A belt pulley on a motor shaft turns inside a U-shaped sheet hood, open at the top, with an inside radius of 54. The side toward the motor must be closed.

- Only 6 mm lie between the motor's shoulder and the pulley's hub.
- The shaft is 24 in diameter, and 134.5 below a steel slide plate. It moves down by up to 15 to tension the belts, and up by 15 to change them, with the hood off.
- The hood's round bottom is centred 139.5 below the plate.
- The motor is raised into place from below with its pulley already fitted.
- The wall hangs from the slide plate, which may be tapped from below. Belts pass through the plate from 25 in front of the motor's shoulder.
- It carries only its own weight, in graphite dust.
- Sixty are used a year.

With 6 mm to share, the wall must be thin. I use 2 mm DC01 sheet, which leaves 2 to the motor's shoulder and 2 to the hub.

Its outline follows the hood at a radius of 53, 1 mm inside it. A slot 30 wide gives the shaft 3 on each side. The slot ends around the shaft's highest position and is open at the bottom, so the motor can come up with its pulley on. The hood outside covers only the slot's mouth at the rim. Below the shaft the wall alone would leave the slot open toward the motor, 30 wide and 46 high. So I ask the hood's designer for a tongue of the same sheet, 28 wide and 29 high, welded upright on the hood's bottom in the plane of the wall. It has 1 on each side in the slot, and comes down with the hood. It ends 3 below the shaft's lowest position, and the motor's shoulder, 60 across and 2 behind the wall, covers the 18 left above it while the shaft is 134.5 below the plate. But when the motor is 15 lower, the slot would be open for 15 above the shoulder. So I ask the drive's designer for a cover of 1 mm sheet, glued to the motor's shoulder before the key and the pulley go on. It is 40 wide, with a hole of 28 for the shaft, and reaches 47 above the shaft's centre and 36 below it. With the shaft 134.5 below the plate it overlaps the tongue by 6. At the lowest position it still overlaps the slot's top by 2, and its corners clear the hood by 4. It leaves 1 to the wall. This side is closed only with both the tongue and the cover in place. The hood and the motor do not have them yet, so as drawn it is not closed.

At the top, one fold makes a flange that reaches 21 forward and ends 2 before the belts' opening. Two 6.6 mm holes, 70 apart, take M6 bolts from below. The piece is laser-cut, folded once and painted. It needs no welding, and it stays in place when the hood is taken off.

The model, in build123d:

```python
"""Pulley hood back."""

from functools import cache
from math import cos, radians, sin, tan
from build123d import *

FRAME_TOP = 310
PLATE_T = 12
SLIDE_Z = FRAME_TOP + PLATE_T
SLIDE_TOP = SLIDE_Z + PLATE_T
CENTRE_H = 50
SPINDLE_Z = SLIDE_TOP + CENTRE_H
PULLEY_BORE = 24
BELT_CENTRES = 196.5
MOTOR_X = 474
MOTOR_Z = SPINDLE_Z - BELT_CENTRES
SHEET_T = 2
TAKE_UP = 15  # the motor moves so far up and down inside its guards, which hang from the slide plate
LOW_HOOD_Z = MOTOR_Z - 5
LOW_HOOD_R = 55
LOW_HOOD_H = SLIDE_Z - LOW_HOOD_Z
BACK_X, BACK_FOOT, BACK_BOLTS, SHAFT_WAY = MOTOR_X + 2, 21, [(489, y) for y in (-35, 35)], PULLEY_BORE + 6
CLEAR = {4: 4.5, 5: 5.5, 6: 6.6, 8: 9, 10: 11, 12: 13.5}
CUT = Mode.SUBTRACT


def outline(points, plane=Plane.XY):
    """A closed outline; a third number rounds that corner."""
    with BuildSketch(plane) as shape:
        Polygon(*[p[:2] for p in points], align=None)
        for u, v, radius in [p for p in points if len(p) == 3]:
            fillet(shape.vertices().sort_by_distance((u, v, 0))[0], radius)
    return shape.sketch


def both_sides(half):
    """The corners of a symmetric outline, from those of its right half."""
    return half + [(-p[0], *p[1:]) for p in reversed(half)]


def polar(radius, angle):
    return radius * cos(radians(angle)), radius * sin(radians(angle))


def holes(places, d):
    with Locations(*places):
        Hole(d / 2)


def arch(radius, flare, drop):
    """The outline of a hood's end."""
    shoulder = polar(radius, flare)
    heel = (shoulder[0] + (shoulder[1] + drop) * tan(radians(flare)), -drop)
    with BuildSketch() as shape:
        with BuildLine():
            CenterArc((0, 0), radius, flare, 180 - 2 * flare)
            Polyline(*both_sides([shoulder, heel]))
        make_face()
    return shape.sketch


def hood_back_wall(drop):
    with BuildSketch() as shape:
        add(arch(LOW_HOOD_R - SHEET_T, 0, drop))
        with Locations((0, LOW_HOOD_R)):
            SlotCenterToCenter(2 * (LOW_HOOD_R + MOTOR_Z + TAKE_UP - LOW_HOOD_Z), SHAFT_WAY, rotation=90, mode=CUT)
    return shape.sketch


@cache
def make_pulley_hood_back():
    """Hangs from the slide plate by a flange, and closes the pulley hood toward the motor, but for the slot in which the shaft rises.
    A tongue on the hood and a cover on the motor's shoulder, neither of them drawn yet, must close that slot.

    Modelled upside down: the origin is the centre of the hood's round bottom, on the face toward the motor, +Z points down,
    and the flange meets the slide plate at z = -139.5.
    """
    t, radius = SHEET_T, LOW_HOOD_R - SHEET_T
    foot = [(0, 3 * t), (0, 0, 2 * t), (BACK_FOOT, 0), (BACK_FOOT, t), (t, t, t), (t, 3 * t)]
    with BuildPart() as piece:
        extrude(Plane.YZ * hood_back_wall(LOW_HOOD_H - 3 * t), t, dir=(1, 0, 0))
        extrude(outline(foot, Plane.XZ.shift_origin((0, 0, -LOW_HOOD_H))), radius, both=True)
        holes([(x - BACK_X, y) for x, y in BACK_BOLTS], CLEAR[6])
    return piece.part


result = make_pulley_hood_back()
```
